A lifting mast stands on the 6 mm deck of our robot cell, and the deck alone is too thin to hold it. Design the piece under the deck that takes the mast's screws and leads its load to the frame's sides. We build 400 cells a year.

From the cell's middle (x), the cabinet's front (y) and the floor (z): the deck's underside is at z = 154, and the inner faces of the steel sides are at x = ±285. Eight M12 screws come down at x = ±80 and ±135, y = 480 and 720. The mast's sole covers y = 455 to 745.

The mast tips forward with 1,075 Nm or sideways with 760 Nm. Cables and air tubes cross below, so stay above z = 138. They come down through the deck behind y = 775.

This wants to be a plate that spans the frame: 570 mm from side to side, so that it can be welded to both. I cut it by laser from S235 and tap the eight M12 holes in a jig.

Fifteen millimetres gives the screws more than one diameter of thread and ends at z = 139, above the cables. Tipping forward about the sole's front edge, each rear screw pulls 1,075 / (0.265 × 4) = 1,010 N, which is little for M12.

Sideways, the moment splits to 380 Nm on each half of the span. The plate is 320 mm long, so its section modulus is 320 × 15² / 6 = 12,000 mm³ and the stress is 32 MPa, without the deck's help. It runs from y = 440 to 760, past the sole at both ends and short of the cable hole.

The part in FreeCAD (millimetres):

```python
"""Mast pad."""

import FreeCAD as App
import Part
from FreeCAD import Vector

DECK_Z = 160
DECK_T = 6
FRAME_W = 586
SIDE_T = 8
FRAME_TOP = DECK_Z - DECK_T
PAD_T, PAD_Y = 15, (440, 760)  # under the mast
SOLE_SCREWS = [(x, y) for x in (-135, -80, 80, 135) for y in (480, 720)]
DOWN = Vector(0, 0, -1)


def sole_screws(z):
    return [Vector(x, y, z) for x, y in SOLE_SCREWS]


def make_mast_pad():
    width = FRAME_W - 2 * SIDE_T
    pad = Part.makeBox(width, PAD_Y[1] - PAD_Y[0], PAD_T, Vector(-width / 2, PAD_Y[0], FRAME_TOP - PAD_T))
    holes = [Part.makeCylinder(12 / 2, PAD_T + 2, p, DOWN) for p in sole_screws(FRAME_TOP + 1)]
    return pad.cut(holes)


result = make_mast_pad()
Part.show(result)
```
